Cables on our robot need a fixed point to be tied to, in three places: outside the base, in the turret and in the elbow. One piece should serve all three, which makes 900 a year.

Take the mounting face as datum. Each place offers two M4 threads, 12 mm apart. The surface that the cables lie against stands upright, parallel to the line through the threads and 16 mm from it. The tie must pass about 23 mm above the mounting face. Ties are up to 4.8 mm wide and 1.3 thick. M4 socket heads are 7 mm across and need a straight key from above.

Allow for a careless pull of 200 N on the cable, in any direction. The outside one gets coolant splash. Room on the mounting face is 30 mm wide, and 40 mm is free above it.

A tie point 23 mm above two screws is an angle: a foot and an upright. One laser-cut strip with one bend gives both, and its holes are cut flat before bending.

The strip is 24 mm wide and 3.42 mm thick, in S355. A 200 N pull at the eye, at its worst slanting up over the foot, bends the foot most at its screw holes, where 15 mm of width remain: 200 × 25.7 / (15 × 3.42² / 6) = 176 MPa, half of yield.

The foot is 24 mm long with two 4.5 mm holes, 16 mm from the upright's outer face. The bend has a 3 mm inside radius and ends 6.4 mm from that face; the screw heads begin at 12.5, so they sit flat and a key reaches them. The upright is 34 mm high. Its 12 mm eye takes the widest tie easily and leaves 6 mm of steel on each side and 5 above. Paint protects it from splash.

The part in build123d (millimetres):

```python
"""Cable tab."""

import math
from typing import NamedTuple
from build123d import *

STRAP = 3.42
PITCH = {3: 0.5, 4: 0.7, 5: 0.8, 6: 1, 8: 1.25, 10: 1.5, 12: 1.75}
TAP_DRILL = {3: 2.5, 4: 3.3, 5: 4.2, 6: 5, 8: 6.8, 10: 8.5, 12: 10.2}
CLEARANCE = {3: 3.4, 4: 4.5, 5: 5.5, 6: 6.6, 8: 9, 10: 11, 12: 13.5}
WAYS = {"up": ((1, 0, 0), (0, 0, 1)), "down": ((1, 0, 0), (0, 0, -1)), "near": ((1, 0, 0), (0, -1, 0)),
        "far": ((1, 0, 0), (0, 1, 0)), "front": ((0, 1, 0), (1, 0, 0)), "rear": ((0, 1, 0), (-1, 0, 0))}


def facing(way, x=0, y=0, z=0):
    return Plane((x, y, z), *WAYS[way])


def shifted(at, u=0, v=0, w=0):
    return Plane(at.from_local_coords((u, v, w)), at.x_dir, at.z_dir)


def bevelled(profile):
    """(r, z) or (r, z, chamfer) corners to a plain outline."""
    out = []
    for k, (r, z, *edge) in enumerate(profile):
        for other in (profile[k - 1], profile[(k + 1) % len(profile)]) if edge else ():
            f = edge[0] / math.dist(other[:2], (r, z))
            out.append((r + (other[0] - r) * f, z + (other[1] - z) * f))
        out += [] if edge else [(r, z)]
    return out


def turned(profile, at=Plane.XY):
    face = Face(Wire.make_polygon([(r, 0, z) for r, z in bevelled(profile)]))
    return at.location * Solid.revolve(face, 360, Axis.Z)


def outline(points):
    """A face through (u, v) or (u, v, radius) corners."""
    with BuildSketch() as sketch:
        area = sum(a[0] * b[1] - a[1] * b[0] for a, b in zip(points, [*points[1:], points[0]]))
        Polygon(*[p[:2] for p in (points if area > 0 else points[::-1])], align=None)
        for u, v, *radius in points:
            if radius and radius[0]:
                fillet(sketch.vertices().sort_by_distance((u, v, 0))[0], radius[0])
    return sketch.face()


class Holes(NamedTuple):
    """Drilled, tapped, reamed or flat-bottomed holes; high: what stands above the plane is drilled too; fine: a fine pitch; way: the drill goes on to this depth."""
    name: str
    at: Plane
    points: list
    d: float
    depth: float
    kind: str = "drill"
    blind: bool = False
    high: float = 0
    fine: float = 0
    way: float = 0

    @property
    def pitch(self):
        return self.fine or PITCH[self.d]

    @property
    def drilled(self):
        """The drill's diameter, and its depth at full diameter."""
        if self.kind == "tap":
            return self.d - self.fine if self.fine else TAP_DRILL[self.d], self.way or self.depth + (2.5 * self.pitch if self.blind else 0)
        return (round(self.d - 0.2, 1), self.depth + 0.6 * self.blind) if self.kind == "ream" else (self.d, self.depth)

    def solids(self):
        (d, deep), top = self.drilled, self.high + 0.2
        profile = [(0, top), (self.d / 2, top), (self.d / 2, -self.depth)]
        if self.blind and self.kind != "flat":
            profile += [(d / 2, -self.depth), (d / 2, -deep)] * (deep > self.depth) + [(0, -deep - 0.3 * d)]
        else:
            profile.append((0, -self.depth))
        return [turned(profile, shifted(self.at, *p)) for p in self.points]


def machine(cuts):
    """Takes the features off the part that is being built."""
    for cut in cuts:
        add(cut.solids(), mode=Mode.SUBTRACT)


TAB_BOLTS = [(16, -6), (16, 6)]


def bent(corner_points, thick, radius):
    """The edge of a bent strip: its underside runs through the points, and every bend folds up."""
    points = [Vector(*p) for p in corner_points]
    ups = [Vector(-(b - a).Y, (b - a).X).normalized() for a, b in zip(points, points[1:])]
    tops = [points[0] + ups[0] * thick, *(p + (a + b) * (thick / (1 + a.dot(b))) for p, a, b in zip(points[1:], ups, ups[1:])), points[-1] + ups[-1] * thick]
    ends = (0, len(points) - 1)
    return outline([(p.X, p.Y, (radius + thick) * (k not in ends)) for k, p in enumerate(points)] + [(p.X, p.Y, radius * (k not in ends)) for k, p in enumerate(tops)][::-1])


TAB_HIGH, TAB_LENGTH, TAB_FOOT, TAB_EYE = 24, 34, 24, 12
BRACKET_RADIUS = 3
TAB_STRIP = [(0, TAB_LENGTH), (0, 0), (TAB_FOOT, 0)]
TAB_EYE_Z = TAB_LENGTH - 11
TAB_CUTS = [Holes("Cable tab screw", facing("up", z=STRAP), TAB_BOLTS, CLEARANCE[4], STRAP + 0.5), Holes("Tie eye", facing("rear", z=TAB_EYE_Z), [(0, 0)], TAB_EYE, STRAP + 0.5)]

with BuildPart() as tab:
    with BuildSketch(Plane.XZ):
        add(bent(TAB_STRIP, STRAP, BRACKET_RADIUS))
    extrude(amount=TAB_HIGH / 2, both=True)
    machine(TAB_CUTS)

result = tab.part
```
